Dust that creeps between a display and its window can't be wiped off. Close that path in our door-mounted controller.

The case wall has a viewing opening of 38 x 70 mm with 1 mm corners. The display behind it is 50 x 78 mm, on the same centre, with its glass 0.6 mm from the wall. A frame round the display has an inside of 50.4 x 78.4 mm and must stay free to come within 0.3 mm of the wall. The piece goes onto the inside of the wall by hand before the display arrives, and must not show in the opening or press hard on the glass. 20,000 a year.

A soft ring between wall and glass closes the gap. I choose foam 0.9 mm thick. Squeezed to 0.6 mm it loses a third of its height, enough to stay in touch all round while pressing only lightly on the glass.

The inside is 39 x 71 mm, 0.5 mm back from the opening on every side, so a ring placed slightly off still doesn't show. The outside is 49 x 77.5 mm with 3 mm corners and stays within the display's edge, clear of the frame.

That leaves a border 5 mm wide along the long sides and 3.25 mm at the ends, wide enough to pick up and place without stretching. The foam is self-adhesive and sticks to the wall. The ring is flat, so a steel-rule die cuts it from sheet in one stroke.

The model, in FreeCAD:

```python
"""Display cushion."""

import FreeCAD as App
import Part
from FreeCAD import Vector

LCD_W = 50
LCD_L = 78
VIEW_W = 38
VIEW_L = 70
CUSHION_INSIDE, CUSHION_OUTSIDE, CUSHION_T = (VIEW_W + 1, VIEW_L + 1, 1), (LCD_W - 1, LCD_L - 0.5, 3), 0.9  # width, length, corner radius


def rounded_block(width, length, radius):
    block = Part.makeBox(width, length, CUSHION_T, Vector(-width / 2, -length / 2, 0))
    corners = [e for e in block.Edges if abs(e.CenterOfMass.z - CUSHION_T / 2) < 1e-6]
    return block.makeFillet(radius, corners)


cushion = rounded_block(*CUSHION_OUTSIDE).cut(rounded_block(*CUSHION_INSIDE))

result = cushion
Part.show(result)
```
